A drone's boom, 60 mm wide, is screwed onto the top of its front wing. This piece fills the gaps between them so that air flows past smoothly.

Datum: the wing spar's axis in the boom's middle plane; x forward along the chord, z up; mm.
- Boom: flat underside at z = 27 from x = 3 back to x = -241, where it steps down to full depth. It is cut off at x = 3 and needs a nose.
- Wing: leading edge at x = 51, trailing edge at x = -187, top of the upper skin at about z = 20. This piece stays on the wing when the boom comes off.
- A metal bracket, 15 thick, rises through the wing from x = -168 to -51 and carries the boom. Nothing else may take its load.
- An electrical connector, 50 x 30, centred on x = -107, passes up to the boom.
- Rain and sun; air load only.
- 40 a year.

Between a swept wing and a rounded boom there is hardly a flat face, so this is a printed PA12 piece, painted and bonded to the wing's upper skin.

Its sides carry on the boom's own surface. Over the thickest part of the wing only about 7 mm is left to fill. Behind the trailing edge the piece drops to the boom's full depth, and in front it rises as the boom's nose, ending at x = 36. If it dropped at once, a square face, 60 mm wide, would stand about 23 mm below the trailing edge in the air that comes from under the wing. So its underside slopes down from z = -5 along the swept trailing edge, and has met the boom's full depth, z = -32, by x = -241. The slope is 32°, steep enough for the inboard side, where the sweep leaves the least length.

The top lies level with the boom's seat. Wherever a print stands proud of the bracket it has to be dressed back, so that the bracket alone carries the boom. The slot for the bracket is 17.6 mm wide, which leaves 1.3 mm on each side, and the connector passes through an opening of 51 x 33 mm. The deep tail is hollowed from behind with a 40 mm wide pocket to save weight. The pocket ends at x = -220, which leaves at least 3 mm between it and the sloped underside. Because the slope follows the wing's sweep, that wall is thinnest at the inboard corner, where a pocket that reached forward to x = -196 would break out.

The part in build123d (millimetres):

```python
"""Left front saddle. Fairs the boom onto its wing. Drawn in the boom's frame at that wing."""

import math
from bisect import bisect
from functools import cache
from typing import NamedTuple
from build123d import *

BOND = 0.18  # glue line between shells, and round what is bonded into them
SEAM = 0.6  # gap at hatches, wing roots and saddles
EDGE = 0.7  # half the thickness of a trailing edge
LAND = 0.15  # half the width of the straight land where two half shells meet
WIDEST = 0.46  # of a section's height
SEAM_DRAFT = 1.5  # degrees, where two half shells meet


class Wing(NamedTuple):
    name: str
    surface: str
    origin: tuple  # a point of the chord plane on the centre line
    incidence: float
    dihedral: float
    sweep: float  # of spar, hinge line and trailing edge, forward
    edge_x: float  # the trailing edge at the boom
    seam: float  # where the panel meets the root fairing
    passage: tuple  # in the fuselage's side, under the fairing: x, z, length, height
    flap: tuple  # elevator or aileron: its start along the spar, its length, its half thickness
    joiner_wall: float  # of the main joiner
    spar_end: float  # along the spar
    blade_end: float  # of the flat spar that carries on from the tube
    tip_rib: float  # along the spar
    web: tuple  # beside the flat spar, from y to y
    inner_webs: tuple  # beside the tube, where they keep the skins from buckling: name, and place ahead of the spar
    inner_span: tuple  # of those, along the spar
    slot: tuple  # for cables, in the ribs: length, height
    boom_face: float  # height of the boom's seat over the spar
    boom_step: float  # where the boom steps onto it, ahead of the spar
    boom_screws: tuple  # ahead of the spar
    rows: tuple  # y, leading edge, trailing edge, height above and depth below the chord plane


BOOM_Y = 1040
FRONT = Wing("Front", "elevator", (2500, 0, 479), 4.5, -2.8, 20.5, 2580, 245, (2400, 470, 290, 60), (478, 522, 10.7), 2, 1135, 1580, 1700, (1050, 1605),
             (("spar", 16.1), ("aft", -45)), (510, 1080), (26, 17), 27, -241, (-60, -159), (
    (100, 2674, 1800, 112, 49), (170, 2651, 1895, 92, 40), (245, 2636, 2020, 68, 32), (320, 2628, 2165, 50, 24), (400, 2641, 2290, 36, 21), (480, 2660, 2371, 29, 19),
    (1660, 2992, 2812, 18, 12.5), (1700, 2985, 2827, 15, 10), (1735, 2952, 2839, 10, 6.5), (1758, 2902, 2847, 4.5, 3), (1768, 2865, 2851, 1, 0.9)))
REAR = Wing("Rear", "aileron", (600, 0, 489), 3.6, 0.4, -2.0, 415, 205, (557, 493, 204, 44), (1210, 800, 8.7), 2.5, 1500, 2250, 2400, (1240, 2390),
            (("nose", 40), ("spar", -16.1), ("aft", -75)), (323, 1130), (24, 9), -30, 115, (50, -45), (
    (60, 1040, 205, 92, 52), (140, 960, 262, 70, 41), (205, 910, 315, 54, 33), (300, 845, 382, 40, 25), (420, 785, 424, 31, 20), (560, 742, 432, 28, 18),
    (2460, 535, 365, 14, 10), (2495, 522, 364, 12, 8.5), (2525, 485, 363, 8, 5.5), (2543, 425, 363, 4, 2.8), (2550, 377, 362, 1, 0.9)))
SPAR_AHEAD, SPAR_Z = 175, 4  # from the trailing edge and the chord plane
CONNECTOR = (50, 30)
BOOM_CONNECTOR = -107
HARDPOINT = 15
BOOM = [
    (485, 0, 462, 462, 2.2, 2.2), (510, 17, 443, 484, 2.4, 2.4), (580, 27, 420, 510, 2.6, 2.8), (660, 30, 396, 521, 2.8, 3), (750, 30, 378, 507, 3, 3),
    (850, 30, 378, 498, 3, 3), (950, 30, 394, 498, 3, 3), (1130, 30, 419, 503, 3, 3), (1320, 30, 431, 511, 3, 3), (1520, 30, 432, 519, 3, 3),
    (1720, 30, 425, 523, 3, 3), (1900, 30, 417, 521, 3, 3), (2020, 30, 405, 518, 3, 3), (2135, 30, 376, 515, 3, 3), (2225, 30, 352, 512, 3, 3),
    (2335, 30, 352, 510, 3, 3), (2455, 30, 388, 507, 3, 3), (2560, 30, 408, 504, 3, 3.4), (2650, 30, 420, 499, 2.8, 4), (2730, 28, 428, 492, 2.6, 4),
    (2785, 21, 442, 482, 2.4, 3), (2808, 0, 464, 464, 2.2, 2.2),
]
BOOM_NOSE = 3
SADDLE_NOSE = 36
SADDLE_SLOPE = 32  # degrees, by which the tail's underside falls from the trailing edge to the boom's full depth
SHOE_SLIDE = 3


def blend(rows, at):
    """The row at `at`, on curves through the rows that never overshoot. Between two rows that lie far apart the curves are straight."""
    steps = [b[0] - a[0] for a, b in zip(rows, rows[1:])]
    k = min(max(bisect([r[0] for r in rows], at) - 1, 0), len(steps) - 1)

    def rate(i, c):
        return (rows[i + 1][c] - rows[i][c]) / steps[i]

    def slope(i, c):
        if i in (0, len(steps)):
            return rate(min(i, len(steps) - 1), c)
        p, q, g, h = rate(i - 1, c), rate(i, c), steps[i - 1], steps[i]
        if max(g / h, h / g) > 8:
            return p if g > h else q
        return 3 * (g + h) / ((2 * h + g) / p + (h + 2 * g) / q) if p * q > 0 else 0

    t, h = (at - rows[k][0]) / steps[k], steps[k]
    return [(1 + 2 * t) * (1 - t) ** 2 * rows[k][c] + t * t * (3 - 2 * t) * rows[k + 1][c] + t * (1 - t) * h * ((1 - t) * slope(k, c) - t * slope(k + 1, c)) for c in range(1, len(rows[0]))]


def spaced(a, b, count):
    return [a + (b - a) * k / count for k in range(count + 1)]


def sunk(surface, s, u, wall):
    """The point (s, u) of a surface, moved in by the wall along its normal."""
    if not wall:
        return surface(s, u)
    e = 1e-4
    return surface(s, u) - (surface(s, u + e) - surface(s, u - e)).cross(surface(s + e, u) - surface(s - e, u)).normalized() * wall


def station(x, ends):
    """x as an angle that runs from one rounded end to the other."""
    return math.acos(1 - 2 * (x - ends[0]) / (ends[1] - ends[0]))


def hull(rows, ends, wall, count, start=None):
    """A body along x through rounded sections, closing at both ends; with a wall, the room inside it. From `start` on, if given."""
    table = [(station(r[0], ends), *r[1:]) for r in rows]

    def surface(s, u):
        half, low, high, above, below = blend(table, s)
        c, n = math.cos(u), math.sin(u)
        power, mid = above if n > 0 else below, low + WIDEST * (high - low)
        r = (abs(c) ** power + abs(n) ** power) ** (-1 / power)
        height = (high - mid if n > 0 else mid - low) - math.tan(math.radians(SEAM_DRAFT)) * half * abs(c) * n ** 8
        return Vector(ends[0] + (ends[1] - ends[0]) * (1 - math.cos(s)) / 2, half * r * c, mid + height * r * n)

    stations = spaced(0.025 if start is None else station(start, ends), math.pi - 0.02, count)
    angles = spaced(-math.pi / 2, math.pi / 2, 18)
    wires = []
    for s in stations:
        left = [sunk(surface, s, u, wall) for u in angles]
        if s in (stations[0], stations[-1]):
            left = [Vector(left[5].X, p.Y, p.Z) for p in left]
        left[0].Y = left[-1].Y = 0
        right = [Vector(p.X, -p.Y, p.Z) for p in left[::-1]]
        wires.append(Wire([Edge.make_spline(half, parameters=angles) for half in (left, right)]))
    return Solid.make_loft(wires)


def thickness(c):
    """Four-digit aerofoil: the share of the greatest height at the share c of the chord."""
    return 10 * (0.2969 * math.sqrt(c) - 0.126 * c - 0.3516 * c ** 2 + 0.2843 * c ** 3 - 0.1036 * c ** 4)


def foil_section(rows, y, wall, flat):
    """The aerofoil at y, or the room inside it; None where the skins leave no room."""
    sides = []
    for way in (1, -1):
        def surface(s, u):
            lead, trail, *heights = blend(rows, way * s)
            return Vector(lead + (trail - lead) * u * u, way * s, way * (heights[way < 0] * thickness(u * u) + EDGE * u * u))

        def clear(u):
            return way * sunk(surface, way * y, u, -wall).Z > LAND

        if not (clear(0.4) and clear(0.7)):
            return None
        span = []
        for end in (0.001, 1):
            inside, outside = 0.55, end
            for _ in range(20):
                u = (inside + outside) / 2
                inside, outside = (u, outside) if clear(u) else (inside, u)
            span.append(inside)
        points = [sunk(surface, way * y, u, -wall) for u in spaced(*span, 18)]
        sides.append(points)
    if flat:
        level = sum(p.Y for side in sides for p in side) / sum(map(len, sides))
        sides = [[Vector(p.X, level, p.Z) for p in side] for side in sides]
    upper, lower = sides
    return Wire([Edge.make_spline(upper, parameters=list(range(19))), Edge.make_line(upper[-1], lower[-1]),
                 Edge.make_spline(lower[::-1], parameters=list(range(19))), Edge.make_line(lower[0], upper[0])])


def foil(rows, runs, wall):
    """A wing or fin along y, or the room inside it: one loft for each run of stations."""
    stations = [y for y in dict.fromkeys(y for run in runs for y in run) if foil_section(rows, y, wall, False)]
    wires = {y: foil_section(rows, y, wall, y in (stations[0], stations[-1])) for y in stations}
    faces = [Face(wires[stations[0]]), Face(wires[stations[-1]])]
    for run in runs:
        faces += Shell.make_loft([wires[y] for y in run if y in wires]).faces()
    return Solid(Shell(faces)).fix()


@cache
def boom_body(wall=0):
    return hull(BOOM, (BOOM[0][0], BOOM[-1][0]), wall, 64)


@cache
def wing_body(wing, wall=0):
    """Root fairing and panel as one body, in the wing's own frame: the chord plane is z = 0."""
    root, inner, outer, tip = (wing.rows[k][0] for k in (0, 5, 6, -1))
    return foil(wing.rows, [spaced(root + wall, inner, 24), spaced(inner, outer, 16), [outer + (tip - outer) * math.sin(a) for a in spaced(0, 1.44, 16)] + [tip]], wall)


def at(place, x=0, y=0, z=0):
    return (place * Pos(x, y, z)).position


def way(place, x=0, y=0, z=0):
    return (at(place, x, y, z) - place.position).normalized()


def wing_frame(wing):
    return Pos(wing.origin) * Rot(X=wing.dihedral) * Rot(Y=-wing.incidence) * Pos(X=-wing.origin[0])


def spar_x(wing, y, behind=0):
    return wing.edge_x + (SPAR_AHEAD - behind) / math.cos(math.radians(wing.sweep)) + (y - BOOM_Y) * math.tan(math.radians(wing.sweep))


def spar_frame(wing):
    """In the wing's frame: y runs out along the spar's axis."""
    return Pos(spar_x(wing, 0), 0, SPAR_Z) * Rot(Z=-wing.sweep)


def boom_frame(wing):
    """Upright, on the spar's axis where the boom crosses it, along the wing's chord."""
    spar = wing_frame(wing) * spar_frame(wing)
    along = way(spar, y=1)
    return Pos(spar.position + along * ((BOOM_Y - spar.position.Y) / along.Y)) * Rot(Y=-wing.incidence)


def block(x0=-4000, x1=4000, y0=-4000, y1=4000, z0=-4000, z1=4000):
    return Solid.make_box(x1 - x0, y1 - y0, z1 - z0, Plane((x0, y0, z0)))


def through(sketch, plane):
    """A cut that goes right through, square to a plane."""
    return [Solid.extrude(plane.offset(-1200) * face, plane.z_dir * 2400) for face in sketch.faces()]


def handed(piece, side):
    return piece if side > 0 else mirror(piece, Plane.XZ)


def saddle_outline(wing, grow):
    """What a wing's saddle takes out of the boom, seen from the side."""
    face, step = wing.boom_face, wing.boom_step + (SHOE_SLIDE if wing is REAR and grow > 0 else 0)
    origin = boom_frame(wing).position
    with BuildSketch() as outline:
        with Locations(Pos(origin.X, origin.Z) * Rot(Z=wing.incidence)):
            if wing is FRONT:
                Polygon((step - grow, -120), (100, -120), (100, 80), (BOOM_NOSE - grow, 80), (BOOM_NOSE - grow, face), (step - grow, face), align=None)
            else:
                Polygon((-160, face), (step + grow, face), (step + grow, 80), (-160, 80), align=None)
        fillet(outline.vertices().sort_by_distance(at(Pos(origin.X, origin.Z) * Rot(Z=wing.incidence), step, face))[0], 5)
    return outline.sketch


wing = FRONT
side = 1

here = boom_frame(wing).inverse()
room = [here * solid for solid in through(saddle_outline(wing, -SEAM / 2), Plane.XZ)]
on_wing = here * wing_frame(wing)
face, (near, far), half = wing.boom_face, wing.boom_screws, HARDPOINT / 2 + 0.3
with BuildPart() as saddle:
    add(here * Pos(Y=BOOM_Y) * boom_body())
    add(room, mode=Mode.INTERSECT)
    add(on_wing * (wing_body(wing, -BOND / 6) & block(y0=BOOM_Y - 60, y1=BOOM_Y + 60)), mode=Mode.SUBTRACT)
    if wing is FRONT:
        add(on_wing * spar_frame(wing) * block(x0=-SPAR_AHEAD - 2, z1=-SPAR_Z + 2), mode=Mode.SUBTRACT)
        add(on_wing * spar_frame(wing) * Pos(-SPAR_AHEAD - 2, 0, -SPAR_Z - EDGE) * Rot(Y=-SADDLE_SLOPE) * block(x1=2, z1=0), mode=Mode.SUBTRACT)
        add(block(far - 9.5, near + 9.5, -half - 1, half + 1), mode=Mode.SUBTRACT)
        with Locations((BOOM_CONNECTOR, 0)):
            Box(CONNECTOR[0] + 1, CONNECTOR[1] + 3, 200, mode=Mode.SUBTRACT)
        add(block(x0=SADDLE_NOSE), mode=Mode.SUBTRACT)
        add(block(x1=wing.boom_step + 21, y0=-20, y1=20, z0=-14, z1=face - 4), mode=Mode.SUBTRACT)  # ends where the slope leaves 3 under it
    else:
        add([block(x1=80, z0=-SPAR_Z - 2), block(x1=far - 25), block(x1=near + 9.5, y0=-half, y1=half)], mode=Mode.SUBTRACT)

result = handed(saddle.part, side)
```
